Behind a waffle machine's baking head, a hollow steel shaft has to be joined to the open end of a cast arm, and the torque between them reaches 6 N m. From the shaft's axis (x sideways, z up), the arm's end is 78 mm wide at axis height, narrows with its draft to 75.6 mm at the foot, is cut back to 74.8 mm from z 21 upwards by flat seats for the lid's hinge, and starts at z −46; its opening spans x ±35 and z −42 to 32, with M5 threads at x ±31.5, z −8.5. The shaft ends in a 19.8 mm spigot, 6 mm long, in front of a 24 mm collar. When the lid is open, two stops on it lean on this part's rear face from x ±13.5 outwards, near axis height; allow 250 N in all for a lid thrown open. The yearly need is 3,000.

The part is a joint, a closing plate for the arm and a lid stop at once, so I make it a flat plate. Stainless 304 welds to the shaft without later plating. At 4 mm it is laser cut in one pass and needs no machining.

The outline is 76 × 79 mm with 2 mm corners. It covers the arm's opening on all sides and stays 1 mm inside the arm's flanks at axis height; where the arm is narrower it stands out, by 0.15 mm a side near the foot and 0.6 mm at the hinge seats, which meets nothing. The lid's stops therefore land on steel close to the screws and the arm's walls, and do not wear the aluminium.

A 20 mm hole takes the spigot with 0.1 mm all round, which centres the shaft for welding against its collar. Two 5.5 mm holes take the M5 screws. They lie 32.6 mm from the axis, so 6 N m loads each with 6/(2 × 0.0326) = 92 N, which the clamped joint carries easily.

The part in FreeCAD (millimetres):

```python
"""Shaft flange. Closes the cast arm; the open lid's stops rest against its back.

Drawn lying flat, with the origin on the shaft's axis: y is the brief's z, and the back is the face at z = 4.
"""

import FreeCAD as App
import Part
from FreeCAD import Vector

M5_CLEAR = 5.5
HINGE_Z = 29
ARM_HALF = 39
NECK_TOP = 46
SHAFT_D = 20
FLANGE_T, FLANGE_SCREWS = 4, [(31.5, -8.5), (-31.5, -8.5)]

width = 2 * ARM_HALF - 2
plate = Part.makeBox(width, NECK_TOP + HINGE_Z + 4, FLANGE_T, Vector(-width / 2, -NECK_TOP, 0))
upright = [e for e in plate.Edges if abs(e.Vertexes[0].Z - e.Vertexes[1].Z) > 1e-6]
plate = plate.makeFillet(2, upright)

holes = [Part.makeCylinder(SHAFT_D / 2, FLANGE_T + 2, Vector(0, 0, -1))]
for x, y in FLANGE_SCREWS:
    holes.append(Part.makeCylinder(M5_CLEAR / 2, FLANGE_T + 2, Vector(x, y, -1)))

result = plate.cut(holes)
Part.show(result)
```
